An underwater vehicle hangs by two straps from its umbilical. Each strap is pinned between two lugs on top of a steel latch; those lugs are the part wanted here, four to a latch and 48 a year.

Datum: the pin's axis. The pin is 25 mm across. The latch's top plate, S355 and 20 mm thick, lies 60 mm below and gives room for a foot 90 mm to each side. The strap is 16 mm thick and needs 1 mm of play on both sides. It swings 21° each way, until its heel meets the top plate, and nothing may stand more than 70 mm above the pin.

With the pull 10° off vertical, the worse strap takes 36 kN, so count on 18 kN for one lug, plus 8 kN along the pin. Salt spray, knocks and paint. The lug is lifting gear, so leave it plenty in hand.

Eighteen kilonewtons upward is little for steel, so the pull along the pin, wear and knocks set the size. It is 12 mm S355, laser-cut, and welds to the top plate without special filler.

The pin bears 18 kN / (25 × 12) = 60 MPa. Round the hole the head has a 42 mm radius. Beside the hole (84 − 25.6) × 12 = 700 mm² is left, and the pull there is 26 MPa. The pull along the pin bends the foot: 8 kN × 60 mm / (124 × 12² / 6) = 161 MPa, less than half the yield.

From the head the flanks run straight down to a foot 124 mm long, so the weld is long and a sideways swing loads it gently. The head rises 42 mm above the pin, well inside the 70 mm allowed.

A square foot won't do. The strap passes 1 mm from the lug and its heel comes down to the plate, so a 6 mm fillet on that side would stand 5 mm high in its way, and a fillet on the outside alone would be torn open at its root by the pull along the pin. So the foot's outer edge has a 45° bevel through the full 12 mm, ground after the laser-cutting, for a full-penetration weld ground flush on the strap's side; the 161 MPa counts on that.

The hole is 25.6 mm. That lets the pin in straight after cutting and painting, so the hole needs no machining.

The part in CadQuery (millimetres):

```python
"""Latch lug. Y points up and Z runs along the pin, whose axis is at X = 0, Y = 2245."""

import math
import cadquery as cq

LATCH_TOP = 2165
LATCH_TOP_T = 20
LUG_T = 12
LUG_PIN_Z = 2245
LIFT_PIN_D = 25
LUG_HALF_W = 62
LUG_R = 42

foot = LATCH_TOP + LATCH_TOP_T

# where the sloping side meets the round head
rise = LUG_PIN_Z - foot
out = math.atan2(rise, -LUG_HALF_W) - math.acos(-LUG_R / math.hypot(LUG_HALF_W, rise))
tangent_x = LUG_R * math.cos(out)
tangent_y = LUG_PIN_Z + LUG_R * math.sin(out)

# weld bevel; its root is on the strap's side, Z = 0
bevel = (
    cq.Workplane("YZ")
    .polyline([(foot, 0), (foot + LUG_T, LUG_T), (foot, LUG_T)])
    .close()
    .extrude(70, both=True)
)

lug = (
    cq.Workplane("XY")
    .moveTo(-LUG_HALF_W, foot)
    .lineTo(LUG_HALF_W, foot)
    .lineTo(tangent_x, tangent_y)
    .threePointArc((0, LUG_PIN_Z + LUG_R), (-tangent_x, tangent_y))
    .close()
    .moveTo(0, LUG_PIN_Z)
    .circle((LIFT_PIN_D + 0.6) / 2)
    .extrude(LUG_T)
    .cut(bevel)
)

result = lug
```
